Outer half of a toy robot's forearm; the same piece serves both arms. With the inner half it grips the elbow and the wrist. Datum: elbow centre on the seam plane; y across the arm, z up along it, depth outward, mm.

- Elbow: 6 ball on a 4.2 stem from above. The stem swings 60° either way along the seam and leans 5°.
- Wrist: the hand's 4.5 peg enters at z −14.6, with a head 6.4 across and 1.2 thick, 2.55 further up. It turns all round.
- Both joints hold by friction, and their grip must be adjustable after wear.
- Inner half: stands 0.2 off the seam. It has 1.7 holes at y ±4.6, z −4.8, and a 2 × 6 screw at z −7.6 that reaches 4.3 past the seam.
- Pull on the hand: 70 N.
- Blue. 400,000 a year.

One screw has to close two joints, so it sits between them, 7.6 mm below the ball. Because the inner half stands 0.2 mm off, the screw presses both halves on ball and peg, and a later turn takes up wear.

The half is moulded in ABS and painted, with the seats masked. Ball socket and wrist bore are each 0.08 mm under the size of what they grip. They flare near the seam, so the parts drop in. The bore grips at its back, the socket on a ring round its pole.

A slot from the socket lets the stem swing. It leaves only narrow lips over the ball, which are the weak place in a 70 N pull.

The sleeve round the ball is 4.85 deep at its crown and 4.7 over the ball, leaving about 1.7 mm outside it, and 1.5 mm under the panel line. Below, a wider cuff 6.6 deep holds the screw's 1.6 mm pilot and a pocket in which the wrist peg's head turns. Two 1.5 mm pegs locate the inner half.

The part in FreeCAD (millimetres):

```python
"""Forearm outer. One screw from the inner side draws the halves onto elbow ball and wrist peg."""

import math
import FreeCAD as App
import Part
from FreeCAD import Vector


class Form:
    """A rounded half body that rises from its parting plane, where u runs across and v up."""

    def __init__(self, box, corners, depth, full=(4, 4, 4, 4), tip=None, widest=None, step=None):
        self.box = box  # u0, u1, v0, v1 at the parting
        self.corners = corners  # fullness at top right, top left, bottom left, bottom right: 2 is an ellipse, 6 nearly square
        self.depth = depth
        self.full = full  # fullness along the depth, on the sides u0, u1, v0, v1
        self.tip = tip  # u, v of the crown
        self.widest = widest  # u, v at which the outline is highest and widest
        self.step = step  # from, to, drop: its upper side steps down between two depths


SKIN_DRAFT = 1.5
DRAFT = 1
PIN_DRAFT = 0.7
LINE_W, LINE_DEEP = 0.4, 0.2  # panel lines
PILOT_D = 1.6
BOSS_D = 4
LEAD_IN = 0.3
GRIP = 0.08
SEAT_FLARE, SEAT_RING = 18, 20  # degrees from the seam, and from a socket's pole, over which a seat stands clear
ARM_STEM_D = 4.2
ARM_BALL_D = 6
FOREARM_L, ELBOW_BEND, ELBOW_TILT = 14.6, 60, 5
SLEEVE = Form((-5.1, 5.1, -11.4, 3.3), (2.9, 2.9, 4, 4), 4.85, widest=(0, -2.4))
CUFF_OUT = Form((-6.8, 6.8, -FOREARM_L, -1.6), (5, 5, 5.5, 5.5), 6.6, (4.5, 4.5, 5.5, 4), tip=(0, -10.4), step=(1.8, 4.4, 4.2))
FOREARM_SQUARE, FOREARM_DASH = (-2.6, 2.6, -5, -0.4), (4.6, -12.2)
FOREARM_POCKET, FOREARM_WALL = (-5, 5, -12.2, -7.4), 1.6
FOREARM_SCREW, FOREARM_SEAT, FOREARM_SCREW_L = (0, -7.6), 1.7, 6
FOREARM_PEGS, FOREARM_PEG_D, FOREARM_PEG_L = [(4.6, -4.8), (-4.6, -4.8)], 1.5, 1.6
WRIST_D = 4.5
WRIST_L = 2.55

ORIGIN = Vector(0, 0, 0)
X_AXIS = Vector(1, 0, 0)


def tan(degrees):
    return math.tan(math.radians(degrees))


def inset(box, by):
    return box[0] + by, box[1] - by, box[2] + by, box[3] - by


def spline(points, start, end):
    """A cubic spline that passes the points at the parameters 0, 1, 2..., with start and end as its end derivatives."""
    last = len(points) - 1
    slopes, shares = [start], [0]
    for i in range(1, last):
        shares.append(1 / (4 - shares[-1]))
        slopes.append(((points[i + 1] - points[i - 1]) * 3 - slopes[-1]) * shares[-1])
    slopes.append(end)
    for i in range(last - 1, 0, -1):
        slopes[i] = slopes[i] - slopes[i + 1] * shares[i]
    poles = [points[0], points[0] + start * (1 / 3)]
    poles += [points[i] * 2 - points[i + 1] + (slopes[i] * 2 + slopes[i + 1]) * (1 / 3) for i in range(1, last)]
    poles += [points[last] - end * (1 / 3), points[last]]
    curve = Part.BSplineCurve()
    curve.buildFromPolesMultsKnots(poles, [4] + [1] * (last - 1) + [4], [float(i) for i in range(last + 1)], False, 3)
    return curve.toShape()


def outline(form, box, height):
    """The form's outline, fitted into box at a height over the parting plane."""
    u0, u1, v0, v1 = form.box
    um, vm = form.widest or ((u0 + u1) / 2, (v0 + v1) / 2)
    points = []
    for k in range(28):
        turn = (k + 0.5) / 28 * 2 * math.pi
        turn += 0.07 * math.sin(4 * turn)  # closer together at the corners
        c, s, n = math.cos(turn), math.sin(turn), form.corners[k // 7]
        size = (abs(c) ** n + abs(s) ** n) ** (-1 / n)
        c, s = c * size, s * size
        u = um + c * (u1 - um if c > 0 else um - u0)
        v = vm + s * (v1 - vm if s > 0 else vm - v0)
        points.append(Vector(height,
                             box[0] + (u - u0) / (u1 - u0) * (box[1] - box[0]),
                             box[2] + (v - v0) / (v1 - v0) * (box[3] - box[2])))
    ring = points * 3

    def way(k):
        return ((ring[k + 1] - ring[k - 1]) * 8 - (ring[k + 2] - ring[k - 2])) * (1 / 12)

    return Part.Wire([spline(ring[k:k + 15], way(k), way(k + 14)) for k in (7, 21)])


def skin(form, wall=0.0):
    """The form as one loft, with draft from the parting on. With wall: the room inside it, which reaches past the parting."""
    box, depth = inset(form.box, wall), form.depth - wall
    tip = form.tip or ((box[0] + box[1]) / 2, (box[2] + box[3]) / 2)
    mean, count, rows = sum(form.full) / 4, 20 if form.step else 12, []
    for k in range(-1 if wall > 0 else 0, count):
        turn = math.radians(80) * k / (count - 1)
        rise = math.sin(turn) * (math.cos(turn) ** mean + abs(math.sin(turn)) ** mean) ** (-1 / mean)
        sides = list(box)
        if form.step:
            t = min(max((rise * depth - form.step[0]) / (form.step[1] - form.step[0]), 0), 1)
            sides[3] -= form.step[2] * t * t * (3 - 2 * t)
        sides = inset(sides, tan(SKIN_DRAFT) * rise * depth)
        sides = [tip[i // 2] + (side - tip[i // 2]) * (1 - max(rise, 0) ** n) ** (1 / n)
                 for i, (side, n) in enumerate(zip(sides, form.full))]
        rows.append(outline(form, sides, rise * depth))
    return Part.makeLoft(rows, True, False, False, 8)


def post(spot, d, start, end, taper=0.0):
    """A round boss, peg or hole square to the parting: d across at start, widening by the angle taper toward end."""
    base, way = Vector(start, *spot), Vector(math.copysign(1, end - start), 0, 0)
    length = abs(end - start)
    if taper:
        return Part.makeCone(d / 2, d / 2 + tan(taper) * length, length, base, way)
    return Part.makeCylinder(d / 2, length, base, way)


def pilot(spot, floor, d=PILOT_D):
    """Cored hole for a thread-forming screw, with a lead-in."""
    return [post(spot, d - 0.05, floor, 0, PIN_DRAFT),
            post(spot, d + 2 * LEAD_IN, 0, LEAD_IN + 0.1, -45)]


def peg(spot, d, length):
    """Locating peg with a lead-in, standing out of the parting face."""
    pin = post(spot, d, 0.5, -length)
    return pin.makeChamfer(LEAD_IN, [e for e in pin.Edges if abs(e.CenterOfMass.x + length) < 1e-4])


def oblong(box, radius, x):
    """A rounded rectangle at a height x over the parting plane."""
    u0, u1, v0, v1 = box
    r, m = radius, radius * (1 - math.sqrt(0.5))

    def line(a, b):
        return Part.LineSegment(Vector(x, *a), Vector(x, *b)).toShape()

    def arc(a, b, c):
        return Part.Arc(Vector(x, *a), Vector(x, *b), Vector(x, *c)).toShape()

    return Part.Wire([
        line((u0 + r, v0), (u1 - r, v0)),
        arc((u1 - r, v0), (u1 - m, v0 + m), (u1, v0 + r)),
        line((u1, v0 + r), (u1, v1 - r)),
        arc((u1, v1 - r), (u1 - m, v1 - m), (u1 - r, v1)),
        line((u1 - r, v1), (u0 + r, v1)),
        arc((u0 + r, v1), (u0 + m, v1 - m), (u0, v1 - r)),
        line((u0, v1 - r), (u0, v0 + r)),
        arc((u0, v0 + r), (u0 + m, v0 + m), (u0 + r, v0)),
    ])


def bar(box, radius, form):
    """A rounded bar that reaches out through a form's skin."""
    return Part.Face(oblong(box, radius, 1)).extrude(Vector(form.depth + 1, 0, 0))


def frame(box, radius, form):
    """A panel line round box."""
    return bar(inset(box, -LINE_W / 2), radius + LINE_W / 2, form).cut(bar(inset(box, LINE_W / 2), radius - LINE_W / 2, form))


def engraving(lines, form, deep=LINE_DEEP):
    """What panel lines take out of a form's skin."""
    return lines.cut(skin(form, deep))


def seat(d):
    """Radius of a split seat that grips a journal of d, the point where its flare starts, and its mouth at the seam."""
    r, flare = (d - GRIP) / 2, math.radians(SEAT_FLARE)
    return r, r * math.cos(flare), r * math.sin(flare), r / math.cos(flare)


def ball_socket(ball):
    """Two cups about x that grip a ball, each on a ring between its flared mouth and its pole"""
    r, u, v, mouth = seat(ball)
    pole = ball / 2 * math.sin(math.radians(SEAT_RING))
    rim = math.sqrt(r ** 2 - pole ** 2)
    mid = r * math.sqrt(0.5)
    ends = Part.makePolygon([Vector(-rim, 0, pole), Vector(-ball / 2, 0, pole), Vector(-ball / 2, 0, 0),
                             Vector(ball / 2, 0, 0), Vector(ball / 2, 0, pole), Vector(rim, 0, pole)])
    right = Part.Arc(Vector(rim, 0, pole), Vector(mid, 0, mid), Vector(v, 0, u)).toShape()
    flare = Part.makePolygon([Vector(v, 0, u), Vector(0, 0, mouth), Vector(-v, 0, u)])
    left = Part.Arc(Vector(-v, 0, u), Vector(-mid, 0, mid), Vector(-rim, 0, pole)).toShape()
    profile = Part.Face(Part.Wire(ends.Edges + [right] + flare.Edges + [left]))
    return profile.revolve(ORIGIN, X_AXIS, 360)


def elbow_slot():
    """The stem swings in it, either way along the seam"""
    half, reach = ARM_STEM_D / 2 + 0.05, 9
    low, high = half + 0.03, half + 0.03 + reach * tan(ELBOW_TILT)
    profile = Part.Face(Part.makePolygon([Vector(low, 0, 0), Vector(high, 0, reach), Vector(-high, 0, reach),
                                          Vector(-low, 0, 0), Vector(low, 0, 0)]))
    swing = profile.rotated(ORIGIN, X_AXIS, -ELBOW_BEND).revolve(ORIGIN, X_AXIS, 2 * ELBOW_BEND)
    stem = Part.makeCone(half, half + tan(ELBOW_TILT) * reach, reach)
    return swing.multiFuse([stem.rotated(ORIGIN, X_AXIS, s * (ELBOW_BEND - ELBOW_TILT + 1)) for s in (1, -1)]).removeSplitter()


def wrist_bore():
    """Grips the hand's peg"""
    r, u, v, mouth = seat(WRIST_D)
    z = -FOREARM_L - 2
    back = Part.makePolygon([Vector(-v, u, z), Vector(0, mouth, z), Vector(v, u, z)])
    right = Part.Arc(Vector(v, u, z), Vector(r, 0, z), Vector(v, -u, z)).toShape()
    front = Part.makePolygon([Vector(v, -u, z), Vector(0, -mouth, z), Vector(-v, -u, z)])
    left = Part.Arc(Vector(-v, -u, z), Vector(-r, 0, z), Vector(-v, u, z)).toShape()
    profile = Part.Face(Part.Wire(back.Edges + [right] + front.Edges + [left]))
    return profile.extrude(Vector(0, 0, WRIST_L + 3))


pocket_depth = CUFF_OUT.depth - FOREARM_WALL
narrower = tan(2 * DRAFT) * pocket_depth
pocket = Part.makeLoft([oblong(FOREARM_POCKET, 1.2, 0),
                        oblong(inset(FOREARM_POCKET, narrower), 1.2 - narrower, pocket_depth)], True, True)
pocket = pocket.cut(post(FOREARM_SCREW, BOSS_D, 0, CUFF_OUT.depth, DRAFT))

half = skin(SLEEVE)
half = half.cut(engraving(frame(FOREARM_SQUARE, 0.7, SLEEVE), SLEEVE))
half = half.fuse(skin(CUFF_OUT)).removeSplitter()
dash = (-FOREARM_DASH[0] / 2, FOREARM_DASH[0] / 2, FOREARM_DASH[1] - 0.3, FOREARM_DASH[1] + 0.3)
half = half.cut(engraving(bar(dash, 0.25, CUFF_OUT), CUFF_OUT))
half = half.cut([pocket, ball_socket(ARM_BALL_D), elbow_slot(), wrist_bore()])
half = half.multiFuse([peg(spot, FOREARM_PEG_D, FOREARM_PEG_L) for spot in FOREARM_PEGS]).removeSplitter()
half = half.cut(pilot(FOREARM_SCREW, FOREARM_SCREW_L - FOREARM_SEAT + 0.6))

result = half
Part.show(result)
```
